A household robot's front rests on one swivelling wheel, and this part holds that wheel. Heights are from the floor, and the datum is the swivel axis. The wheel has 9 mm radius and is 13.6 mm wide over its hub; its axle, a knurled steel pin 2 mm thick and 20 mm long, lies 5.5 mm behind the swivel axis. A 4 mm steel stem with a 6.8 mm head comes up from below and turns in the chassis. The part swivels endlessly in a round well of 19.5 mm radius with its roof at 26.3 mm; the belly round the well is 11 mm up. It meets door sills of 15 mm from any side, in grit and hair, and may take the robot's whole 30 N when the nose drops off one. The maker needs 30,000 a year.

It must turn freely, slide over sills and grip two steel pins. Acetal does all three: it is slippery, tough, and springy enough to hold a press fit.

The underside is a flat sole 5.5 mm above the floor, then a cone of about 41 degrees that ends at 12.5 mm, above the belly's edge. A sill that meets the sole's side therefore lifts the robot instead of catching a step. The body has 18.5 mm radius, 1 mm clear of the well.

The wheel's pocket leaves about 0.9 mm before and behind the tread and about 0.5 mm beside the hub. Cheeks 2.6 mm thick hold the axle in a 1.95 mm hole. The stem presses into 3.96 mm over a length of 6.2 mm, with its head under the pocket's roof, and the boss around it ends 0.1 mm below the well's roof, where it carries the load.

The fork is moulded upright with 1.8 mm walls. The cross hole is drilled afterwards in a jig, which saves the mould its slides.

CAD program (build123d, mm):

```python
"""Caster fork."""

import math
from build123d import *

DRAFT = 0.6
CASTER_R = 18.5
CASTER_TRAIL = 5.5
CASTER_WHEEL_R = 9
CUT = Mode.SUBTRACT
UPRIGHT = Rot(90, 0, 0)  # stands a plan on the XZ plane; its z points to -y


def lean(z0, z1, draft):
    return abs(z1 - z0) * math.tan(math.radians(draft))


def outline(corners, inset=0.0):
    """A closed line through corners (x, y) or (x, y, radius), moved inward by inset."""
    points = [Vector(*c[:2]) for c in corners]
    sense = math.copysign(1, sum(a.cross(b).Z for a, b in zip(points, points[1:] + points[:1])))
    bends = []
    for k, (point, corner) in enumerate(zip(points, corners)):
        u, v = (point - points[k - 1]).normalized(), (points[(k + 1) % len(points)] - point).normalized()
        point = point + Vector(-u.Y - v.Y, u.X + v.X) * (sense * inset / (1 + u.dot(v)))
        if len(corner) < 3 or not corner[2]:
            bends.append([point])
            continue
        turn = math.atan2(u.cross(v).Z, u.dot(v))
        radius = max(corner[2] - inset * sense * math.copysign(1, turn), 0.1)
        leg = radius * math.tan(abs(turn) / 2)
        bends.append([point - u * leg, point + (v - u).normalized() * radius * (1 / math.cos(turn / 2) - 1), point + v * leg])
    edges = []
    for bend, following in zip(bends, bends[1:] + bends[:1]):
        edges += [Edge.make_three_point_arc(*bend)] if len(bend) == 3 else []
        edges.append(Edge.make_line(bend[-1], following[0]))
    return Wire(edges)


def drafted(section, z0, z1, draft):
    """Extrudes section(inset) from z0, where it has its size, to z1; it narrows by the draft on the way."""
    if not draft:
        return Solid.extrude(Face(Pos(0, 0, z0) * section(0)), (0, 0, z1 - z0))
    start, end = Pos(0, 0, z0) * section(0), Pos(0, 0, z1) * section(lean(z0, z1, draft))
    sides = [Face(Wire.make_polygon([a @ 0, a @ 1, b @ 1, b @ 0])) if a.geom_type == GeomType.LINE else Shell.make_loft([Wire([a]), Wire([b])], ruled=True).face()
             for a, b in zip(start.edges(), end.edges())]
    return Solid(Shell([Face(start), *sides, Face(end)]))


def prism(corners, z0, z1, draft=DRAFT, inset=0.0):
    return drafted(lambda more: outline(corners, inset + more), z0, z1, draft)


def pad(x0, x1, y0, y1, z0, z1, r=0, draft=DRAFT):
    return prism([(x0, y0, r), (x1, y0, r), (x1, y1, r), (x0, y1, r)], z0, z1, draft)


def boss(x, y, z0, z1, d, draft=DRAFT):
    start = Plane((x, y, z0), x_dir=(1, 0, 0), z_dir=(0, 0, z1 - z0))
    if not draft:
        return Solid.make_cylinder(d / 2, abs(z1 - z0), start)
    return Solid.make_cone(d / 2, d / 2 - lean(z0, z1, draft), abs(z1 - z0), start)


def rod(x, y, z0, z1, d):
    return boss(x, y, z0, z1, d, 0)


def turned(profile):
    """A profile of (radius, z) corners, revolved about z."""
    return Solid.revolve(Face(UPRIGHT * outline(profile)), 360, Axis.Z)


def cross_rod(x, z, y0, y1, d):
    return UPRIGHT * rod(x, z, -y1, -y0, d)


CASTER_ROOF = 26.3
CASTER_Z = (5.5, 20, CASTER_ROOF - 0.1)
CASTER_SOLE_R, CASTER_CONE_Z = 10.5, 12.5  # the fork's underside is a cone that ends inside the belly, so that it rides up a threshold
STEM_D = 4
CASTER_PIN_HOLE = 1.95


def caster_pin_hole():
    return cross_rod(-CASTER_TRAIL, CASTER_WHEEL_R, -20, 20, CASTER_PIN_HOLE)


def caster_bowl(inset):
    """The profile of the fork's sole and cone, moved inward by inset."""
    low = CASTER_Z[0] + inset
    return [(0, low), (CASTER_SOLE_R - 0.4 * inset, low, 4 - inset), (CASTER_R - 0.1 - inset, CASTER_CONE_Z + 0.45 * inset, 4 - inset)]


drilled = True

low, roof, top = CASTER_Z
reach = CASTER_WHEEL_R + 0.9
with BuildPart() as fork:
    add(turned([*caster_bowl(0), (CASTER_R, 18), (0, 18)]))
    add(turned([*caster_bowl(1.8), (CASTER_R - 1.8, 19), (0, 19)]), mode=CUT)
    hump = pad(-CASTER_TRAIL - reach - 1.8, -CASTER_TRAIL + reach + 1.8, -10, 10, low + 1, roof + 1.8, 6)
    add([hump & turned([*caster_bowl(0.9), (CASTER_R - 0.9, 18), (CASTER_R - 1.2, 30), (0, 30)]), boss(0, 0, roof + 1, top, 8.4)])
    add([pad(-CASTER_TRAIL - reach, -CASTER_TRAIL + reach, -7.4, 7.4, low - 1, roof, 4), rod(0, 0, roof - 1, 30, STEM_D - 0.04)], mode=CUT)
    if drilled:
        add(caster_pin_hole(), mode=CUT)

result = fork.part
```
